Heat must pass from a cold aluminium plate above into a thermoelectric element below, and the two must stand apart to leave room for insulation. Design the piece between them.

The element's cold face is 40 × 40 mm. The sheet that carries the insulation lies 2.5 mm below that face, and at least 8 mm of foam must fit between this sheet and the plate above. Two 3 mm screws pass 27.75 mm to either side of the centre and clamp the stack through springs.

Each piece carries about 3.5 W at 4 °C, and should lose no more than 0.5 K. Two pieces stand side by side under one rigid plate, so 2,000 a year. Greased joints are allowed.

At 3.5 W almost any metal would conduct well enough, so flatness and equal height matter more than the alloy. I use aluminium 6061-T6, sawn from flat bar.

The footprint equals the element's, 40 × 40 mm. The whole cold face is in contact, nothing overhangs the ceramic, and the clamp screws pass well clear.

The foam needs 8 mm, of which 2.5 already exists, so the plate must be at least 5.5 mm thick. I take 6 mm, which gives 8.5 mm for foam. The drop through it is 3.5 × 0.006 / (167 × 0.0016) = 0.08 K.

Both large faces are milled flat, because an air gap would cost far more than the metal does. The two plates of one rack are faced together to the same height. Otherwise the rigid plate above would rock and load one element on its edge. There are no holes.

CAD program (build123d, mm):

```python
"""Cold plate. One on each element, milled flat on both faces; it makes room for the floor foam. All faces of the stack have heat-conducting grease."""

from build123d import *

COLD_T = 6
PELTIER = (40, 4)
AXES = {"x": (1, 0, 0), "y": (0, 1, 0), "z": (0, 0, 1)}


def across(axis, level):
    """The sketch plane square to an axis: it is drawn in (y, z), (x, z) or (x, y)."""
    return {"x": Plane.YZ.offset(level), "y": Plane.XZ.offset(-level), "z": Plane.XY.offset(level)}[axis]


def about(size, middle=0):
    return middle - size / 2, middle + size / 2


def corners(u, v, r=0):
    return [(u[0], v[0], r), (u[1], v[0], r), (u[1], v[1], r), (u[0], v[1], r)]


def pull(sketch, axis, span, mode=Mode.ADD, taper=0):
    way = Vector(AXES[axis]) * (1 if span[1] > span[0] else -1)
    extrude(sketch.sketch, amount=abs(span[1] - span[0]), dir=way, mode=mode, taper=taper)


def plate(axis, span, outline, mode=Mode.ADD):
    """An outline of corners (u, v) or (u, v, radius), extruded over span."""
    with BuildSketch(across(axis, span[0])) as sketch:
        Polygon(*[corner[:2] for corner in outline], align=None)
        for u, v, r in (corner for corner in outline if len(corner) > 2 and corner[2]):
            fillet(sketch.vertices().sort_by_distance((u, v, 0))[0], r)
    pull(sketch, axis, span, mode)


def slab(x, y, z, mode=Mode.ADD):
    plate("z", z, corners(x, y), mode)


with BuildPart() as part:
    slab(about(PELTIER[0]), about(PELTIER[0]), (0, COLD_T))

result = part.part
```
